Each of a robot base's four covers ends at the top in a 45° bevel of 1.5 mm sheet, and the middle of that bevel needs a point to be screwed down to. Measure inward from the cover's upright outer face and down from the deck's top. The bevel starts on the face 23 mm down and rises inward. Its M4 screw sits 21 mm in and 2 mm down, square to the bevel. The deck is 6 mm steel plate with its edge 28 mm in, and the part may not stand above its top. Someone leaning on the cover puts about 100 N on this point. The yearly need is 600, four for each robot.

The lug has to bridge a few millimetres from the deck's edge to the back of a sloping sheet. Cutting its side view from 10 mm S235 plate gives the 45° face directly, with no bend to set. The plate's thickness becomes the lug's width.

The tongue is 5 mm thick and about 14 mm long, and lies flat against the bevel's inner face. An M4 thread runs through it, square to the bevel and in the middle of the width, which leaves 3 mm of steel on each side.

The inner end is upright, 4.2 mm high, and is welded to the deck's edge. With 100 N at the screw, 6 mm away, that section sees about 20 MPa. The top is level with the deck. The lug is powder coated together with the deck.

The model, in CadQuery:

```python
"""Cover lug. Lies behind a cover's bevel, and is welded to the deck's edge; x runs inward from the cover's face, y is the height above the floor, with the deck's top at 338."""

from math import sqrt
import cadquery as cq

SKIN = 1.5
DECK_Z = 338
COVER_TOP = 315
COVER_BEVEL = 26
DECK_IN = COVER_BEVEL + 2
BEVEL_SCREW_IN, COVER_LUG_W, COVER_LUG_T = 21, 10, 5  # the screw in the middle of each cover's bevel


def lug_screw_plane():
    inset = SKIN / sqrt(2)
    return cq.Plane(
        origin=(BEVEL_SCREW_IN + inset, COVER_TOP + BEVEL_SCREW_IN - inset, COVER_LUG_W / 2),
        xDir=(0, 0, 1),
        normal=(-1, 1, 0),
    )


knee, toe, step = COVER_TOP - SKIN * sqrt(2), BEVEL_SCREW_IN - 6, COVER_LUG_T / sqrt(2)
lug = (
    cq.Workplane("XY")
    .polyline([
        (DECK_IN, DECK_Z),
        (DECK_Z - knee, DECK_Z),
        (toe, knee + toe),
        (toe + step, knee + toe - step),
        (DECK_IN, knee + DECK_IN - 2 * step),
    ])
    .close()
    .extrude(COVER_LUG_W)
)
screw_hole = cq.Workplane(lug_screw_plane()).circle(4 / 2).extrude(-COVER_LUG_T)

result = lug.cut(screw_hole)
```
